Under the socket of a hip-disarticulation leg, one part must join the socket, a side post and a steel rail on which the thigh's roller runs.

Datum: the hip axis at the thigh's centre plane; x outward, y forward, z up, in mm.

- Above, at z −40: the socket's flat underside, held by two M4 screws from inside it at x −34, y −34 and 8. Nothing may stand proud of this face.
- Also at z −40: the post's foot, x 20 to 53, y −42 to 30. It must be located without play.
- Below: the rail, 8 thick and centred on x −19, with its top edge at z −50 from y −67 to 48. Its rear end is square.
- The rail pushes up with 1,650 N, and passes 74 N m about the hip axis when the roller meets an end stop.
- A 2.5 mm sensor lead runs down past the outer edge at y −4.5 and must be held there.

Dry indoor use. Quantity: two a year.

The two mating planes are 10 mm apart, and that sets the thickness. I mill the plate from 6061-T6: outline, windows and vertical holes from above, then the recess from below.

Three M4 rail screws go in from the top with their heads sunk 4.5 mm, so the socket lies flat and 5.5 mm of metal stays under each head. A 4 mm dowel fixes the rail along its length. The recess leaves a rim 3 mm thick and 14 mm deep at the rear. The rail's square end butts against it and is held by a fourth screw, which helps against the end-stop moment.

The post's foot gets four M5 clearance holes, at x 26 and 48 and at y −28 and 21, with two 4 mm dowels between them at x 37. The foot may have no play, and dowel holes of 4.03 mm would leave a dowel of 4.004 to 4.012 mm about 0.02 mm. So they are 4.00 mm at most, like the rail's, and reamed together with the post's; even the thinnest dowel is then a light press fit, 0.004 mm over its hole. The socket's screws find M4 threads. An M3 thread in the outer edge takes the lead's clip. Two windows remove metal between the bolted places.

The model, in CadQuery:

```python
"""Seat plate."""

import cadquery as cq

SHELL_SIDE = 43
SEAT_TOP, SEAT_T, SEAT_RIM, SEAT_X, SEAT_Y = -40, 10, 24, -42, (-70, 45)
SEAT_SCREWS, SEAT_WINDOWS = [(-34, -34), (-34, 8)], [(-8, 40, -16, 10), (-8, 42, -60, -44)]
RIM_T, RIM_SCREW_Z = 3, -57
UPRIGHT_T = 10
UPRIGHT_Y = (-42, 30)
TOE_X = 20
UPRIGHT_FEET, UPRIGHT_DOWELS = ([(x, y) for x in xs for y in (-28, 21)] for xs in ((26, 48), (37,)))
RAIL_X, RAIL_T = -19, 8
RAIL_SCREWS = (-48, -6, 38)
RAIL_DOWEL = 29
BRACKET_X = SHELL_SIDE + UPRIGHT_T
CABLE_WINDOWS = [(100, 175), (200, 252)]
CLIPS, CLIP_TAB = [(11, -54, 79), (2.5, -50, 262), (7, -62, (CABLE_WINDOWS[0][1] + CABLE_WINDOWS[1][0]) / 2)], 7  # this plate uses only the second clip's bore, 2.5, and the 7 from the bore's edge to the screw; the other figures place clips on other parts
ENCODER_SOCKET = (6, -4.5)
THREAD_PITCH = {2.5: 0.45, 3: 0.5, 4: 0.7, 5: 0.8, 6: 1, 8: 1.25, 10: 1.5}
CLEAR = {2.5: 2.9, 3: 3.4, 4: 4.5, 5: 5.5, 6: 6.6, 10: 11}
CAP_HEAD = {2.5: (4.5, 2), 3: (5.5, 2.5), 4: (7, 3), 5: (8.5, 4), 6: (10, 5), 10: (16, 8)}  # across, key
LEAD_IN = 0.4


def panel(u0, u1, v0, v1, a, b):
    """A block over the rectangle, from z = a to z = b."""
    return cq.Workplane("XY", origin=(u0, v0, a)).box(u1 - u0, v1 - v0, b - a, centered=False)


def tapped(m, depth):
    """A tapped hole's (x, radius) points, from the mouth towards -x."""
    core, end = m - THREAD_PITCH[m], depth + 2 * THREAD_PITCH[m]
    return [(0, 0), (0, m / 2), (-depth, m / 2), (-depth, core / 2), (-end, core / 2), (-end - 0.3 * core, 0)]


HIP_LEAD_Y = ENCODER_SOCKET[1]
SEAT_CLIP = (HIP_LEAD_Y + CLIPS[1][0] / 2 + CLIP_TAB, SEAT_TOP - SEAT_T / 2)

y0, y1 = SEAT_Y
under, rim = SEAT_TOP - SEAT_T, SEAT_TOP - SEAT_RIM
plate = (
    cq.Workplane("XY", origin=(0, 0, rim))
    .polyline([(SEAT_X, y0), (BRACKET_X, y0), (BRACKET_X, UPRIGHT_Y[1]), (TOE_X, UPRIGHT_Y[1]), (RAIL_X + RAIL_T, y1), (SEAT_X, y1)])
    .close()
    .extrude(SEAT_RIM)
    .edges("|Z and (<X or >X or >Y)")
    .fillet(3)
    .edges(cq.selectors.NearestToPointSelector((TOE_X, UPRIGHT_Y[1], (rim + SEAT_TOP) / 2)))
    .fillet(10)
)
plate = plate.cut(panel(SEAT_X - 10, BRACKET_X - RIM_T, y0 + RIM_T, y1 + 10, rim, under).edges("|Z").fillet(7))
plate = plate.cut(panel(BRACKET_X - 11, BRACKET_X + 10, -50, y1 + 10, rim, under))
for window in SEAT_WINDOWS:
    plate = plate.cut(panel(*window, under, SEAT_TOP).edges("|Z").fillet(7))

plate = (
    plate.copyWorkplane(cq.Workplane("XY", origin=(0, 0, SEAT_TOP)))
    .pushPoints(SEAT_SCREWS)
    .hole(4)
    .pushPoints([(RAIL_X, y) for y in RAIL_SCREWS])
    .cboreHole(CLEAR[4], CAP_HEAD[4][0] + 1, 4.5)
    .pushPoints([(RAIL_X, RAIL_DOWEL)])
    .cskHole(4, 4 + 2 * LEAD_IN, 90)
    .pushPoints(UPRIGHT_FEET)
    .hole(CLEAR[5])
    .pushPoints(UPRIGHT_DOWELS)
    .cskHole(4, 4 + 2 * LEAD_IN, 90)  # 4.00 at most, reamed together with the post's
)
plate = (
    plate.copyWorkplane(cq.Workplane("XZ", origin=(RAIL_X, y0, RIM_SCREW_Z)))
    .pushPoints([(0, 0)])
    .hole(CLEAR[4], RIM_T)
)
clip_hole = (
    cq.Workplane("XY", origin=(BRACKET_X, *SEAT_CLIP))
    .polyline(tapped(3, 7))
    .close()
    .revolve(360, (0, 0), (1, 0))
)
plate = plate.cut(clip_hole)

result = plate
```
